- The vertical steering shaft of a 400 kg indoor vehicle. It joins the front wheels' yoke to the frame and turns through 78 degrees.
- Datum: underside of the yoke's 12 mm top plate, 244 mm above the floor. The shaft is fixed in this plate for good.
- Two ball bearings, 30 x 62 x 16, have their lower faces 113 and 176 mm up. Their inner rings' faces reach out to 40 mm diameter. Loose sleeves, 38 mm across, fill the 47 mm between the inner rings and the 4 mm from the upper one to the lever.
- A 12 mm thick steering lever has its underside 196 mm up. It passes up to 71 N m from a spring to the shaft, must not slip round, and comes off for service.
- Worst load, in a skidding emergency stop: 2.3 kN up and 1.85 kN sideways, both at the floor.
- When the vehicle is hoisted, the 39 kg steering group hangs from the shaft.
- 300 a year.

Bending decides the material. The side force acts 244 + 121 = 365 mm below the middle of the lower bearing, so the shaft sees 1.85 x 365 = 675 N m. The bearing's bore fixes 30 mm there, which gives 255 MPa. S235 would yield; S355 holds, and still welds well into the yoke.

Between plate and bearing the shaft is 38 mm thick. That stiffens the long free part, and its two shoulders seat the plate below and the inner ring above, clear of the outer ring.

At the top, two flats 22 mm apart carry the lever's torque. The shaft ends 0.5 mm below the lever's upper face, so a washer and an M10 screw clamp the lever and not the shaft. The same screw holds the steering group when it hangs. All diameters are turned in two chuckings, and the flats are milled.

The model, in build123d:

```python
"""Kingpin."""

import math
from build123d import *

PITCH = {3: 0.5, 4: 0.7, 5: 0.8, 6: 1, 8: 1.25, 10: 1.5, 12: 1.75, 16: 2}  # ISO 261, coarse
LEAD_IN = 0.5
THREAD_DEPTH = {5: 14, 6: 18, 8: 22, 10: 27, 12: 27}  # blind holes in shaft ends
YOKE_HEAD_Z = 244
YOKE_HEAD_T = 12
KINGPIN_D, KINGPIN_SHOULDER_D, KINGPIN_FLATS = 30, 38, 22
KINGPIN_BEARING_Z = (357, 420)
LEVER_Z = 440
LEVER_T = 12
SIDES = (-1, 1)


def sin(angle):
    return math.sin(math.radians(angle))


def tan(angle):
    return math.tan(math.radians(angle))


def outline(points):
    """A face from (x, y) corners. A third number rounds that corner, or chamfers it if it is negative."""
    corners = [Vector(p[0], p[1]) for p in points]
    ends, edges = [], []
    for k, (p, c) in enumerate(zip(points, corners)):
        size = p[2] if len(p) > 2 else 0
        a, b = (corners[k - 1] - c).normalized(), (corners[(k + 1) % len(points)] - c).normalized()
        half = a.get_angle(b) / 2
        reach = size / tan(half) if size > 0 else -size
        ends.append((c + a * reach, c + b * reach))
        if size > 0:
            edges.append(Edge.make_three_point_arc(ends[-1][0], c + (a + b).normalized() * (size / sin(half) - size), ends[-1][1]))
        elif size < 0:
            edges.append(Edge.make_line(*ends[-1]))
    edges += [Edge.make_line(a[1], b[0]) for a, b in zip(ends, ends[1:] + ends[:1]) if (a[1] - b[0]).length > 1e-6]
    face = Face(Wire(edges))
    return face if face.normal_at().Z > 0 else -face


def half_section(points):
    """The section of a turned piece from (radius, z) corners, to revolve about z."""
    return Plane.XZ * outline(points)


def blind_thread(d, depth=None):
    """The room of a blind tapped hole from z = 0 down, with the tap drill's run-out and point."""
    depth = depth or THREAD_DEPTH[d]
    core, drilled = round(d - PITCH[d], 1) / 2, depth + 3 * PITCH[d]
    return Solid.revolve(half_section([(0, 0), (d / 2, 0), (d / 2, -depth), (core, -depth), (core, -drilled), (0, -drilled - core / tan(59))]), 360, Axis.Z)


KINGPIN_L = LEVER_Z + LEVER_T - 0.5 - YOKE_HEAD_Z

r, big, seat = KINGPIN_D / 2, KINGPIN_SHOULDER_D / 2, KINGPIN_BEARING_Z[0] - YOKE_HEAD_Z
with BuildPart() as pin:
    revolve(half_section([(0, 0), (r, 0, -LEAD_IN), (r, YOKE_HEAD_T), (big, YOKE_HEAD_T), (big, seat), (r, seat), (r, KINGPIN_L, -1), (0, KINGPIN_L)]), Axis.Z)
    with Locations(*[(0, s * (KINGPIN_FLATS / 2 + 5), KINGPIN_L) for s in SIDES]):
        Box(2 * KINGPIN_D, 10, 2 * LEVER_T, mode=Mode.SUBTRACT)  # flats for the lever
    with Locations((0, 0, KINGPIN_L)):
        add(blind_thread(10), mode=Mode.SUBTRACT)

result = pin.part
```
